Inside an electric cylinder this piece joins the ball nut to the hollow rod and keeps both from turning. Datum is the ball nut's flange.

1. The nut's body is 40 mm in diameter and reaches 73 mm past the flange. Six M6 screws on a 51 mm circle, at 45, 90, 135, 225, 270 and 315 degrees, enter 11.5 mm.
2. The barrel's bore is 63 mm. A groove at 0 degrees, 8.1 mm wide, reaches 34.5 mm from the axis.
3. A bronze key, 22 × 8 × 7 mm, runs in the groove against 34 N m.
4. The rod has an M32 × 1.5 end and a 26 mm bore, which must breathe. The 25 mm ball screw, with a 25.6 mm guide on its tip, runs through this piece into that bore.
5. Two guide tapes, 10 × 1.5 mm, and a magnet band, 5 × 3 mm, ride on this piece.
6. Rod load: 18.5 kN each way.
7. At full extension it meets a buffer ring, 46 mm inside and 57 outside, with an estimated 40 kN in a fault.
8. It should be light; 180 a year.

I turn it from 6061-T6, then mill the key's pocket and anodise it.

The body is 62.4 mm in diameter and 60 mm long, with grooves for tapes and magnet, so the tapes, not the aluminium, ride on the barrel. The key stands in a pocket whose floor is 27 mm from the axis. It reaches 34 mm and clears the groove's floor by 0.5. At that radius 34 N m is about 1 kN.

A 45 mm nose passes through the buffer, which meets the shoulder behind it: 40 kN on 890 mm² is 45 MPa. Around the 40 mm nut bore the nose is only 2.5 mm thick. Less the breather hole it has 326 mm², or 57 MPa at 18.5 kN.

The rod screws home on a 5 mm ledge beyond the nut. Push shears π × 32.6 × 5 = 512 mm² at 36 MPa; bending adds to that. A 3 mm hole at the nut's end lets the rod breathe.

CAD program (CadQuery, mm):

```python
"""Piston."""

import math
import cadquery as cq

LEAD_IN = 0.5

METRIC = {4: {"pitch": 0.7, "core": 3.3}, 5: {"pitch": 0.8, "core": 4.2}, 6: {"pitch": 1, "core": 5},
          8: {"pitch": 1.25, "core": 6.8}, 10: {"pitch": 1.5, "core": 8.5}, 12: {"pitch": 1.75, "core": 10.2}}
RELIEF_W = 3
NUT_D = 40
NUT_PCD = 51
NUT_ANGLES = (45, 90, 135, 225, 270, 315)
PISTON_D, PISTON_L, NOSE_D, NOSE_END, PISTON_TAP = 62.4, 60, 45, 95, 15
NUT_ROOM, ROD_SEAT, ROD_LIP = 74, 79, 26.5  # the rod is screwed home on a ledge over the nut, which takes the leg's push
BREATHER_D, BREATHER_Z = 3, 73.5  # the hollow rod breathes over the nut's end
STRIP_ZS, STRIP_W, STRIP_BORE, MAGNET_Z, MAGNET_W, MAGNET_BORE = (26, 47), 10, 60, 39, 5, 56
GUIDE_KEY, GUIDE_KEY_R, GUIDE_KEY_Z, GUIDE_KEY_FLOOR = (8, 7, 22), 2, 13, 27  # it runs in the grease of the barrel
ROD_D = 32


def circle_of(pcd, angles):
    return [(pcd / 2 * math.cos(math.radians(a)), pcd / 2 * math.sin(math.radians(a))) for a in angles]


NUT_HOLES = circle_of(NUT_PCD, NUT_ANGLES)


def bevelled(*corners):
    """An outline (r, z) in which a corner (r, z, c) is chamfered by c."""
    out = []
    for k, (r, z, *c) in enumerate(corners):
        if not c:
            out.append((r, z))
            continue
        for r2, z2, *_ in (corners[k - 1], corners[(k + 1) % len(corners)]):
            f = c[0] / math.hypot(r2 - r, z2 - z)
            out.append((r + (r2 - r) * f, z + (z2 - z) * f))
    return out


def drilled(d, depth, points):
    return cq.Workplane("XY").pushPoints(points).circle(d / 2).extrude(depth)


def drill_depth(d, depth):
    return depth + 3 * METRIC[d]["pitch"]


def tapped(d, depth, points):
    return drilled(d, depth, points).union(drilled(METRIC[d]["core"], drill_depth(d, depth), points))


PISTON_GROOVES = sorted([(z, STRIP_W, STRIP_BORE) for z in STRIP_ZS] + [(MAGNET_Z, MAGNET_W, MAGNET_BORE)])


def piston_outline():
    r, thread = PISTON_D / 2, ROD_D / 2
    grooves = [p for z, w, d in PISTON_GROOVES for p in ((r, z), (d / 2, z), (d / 2, z + w), (r, z + w))]
    return bevelled((NUT_D / 2, 0, LEAD_IN), (r, 0, LEAD_IN), *grooves, (r, PISTON_L, 1), (NOSE_D / 2, PISTON_L), (NOSE_D / 2, NOSE_END, 1), (thread, NOSE_END), (thread, ROD_SEAT + RELIEF_W),
                    (thread + 0.3, ROD_SEAT + RELIEF_W), (thread + 0.3, ROD_SEAT), (ROD_LIP / 2, ROD_SEAT), (ROD_LIP / 2, NUT_ROOM), (NUT_D / 2, NUT_ROOM))


key_seat = (
    cq.Workplane("XY", origin=(GUIDE_KEY_FLOOR, 0, GUIDE_KEY_Z))
    .box(GUIDE_KEY[1], GUIDE_KEY[0], GUIDE_KEY[2], centered=(False, True, True))
    .edges("|X")
    .fillet(GUIDE_KEY_R)
)
breather = cq.Workplane("YZ", origin=(0, 0, BREATHER_Z)).circle(BREATHER_D / 2).extrude(-NOSE_D / 2)

piston = (
    cq.Workplane("XZ")
    .polyline(piston_outline())
    .close()
    .revolve(360, (0, 0, 0), (0, 1, 0))
    .cut(key_seat)
    .cut(tapped(6, PISTON_TAP, NUT_HOLES))
    .cut(breather)
)

result = piston
```
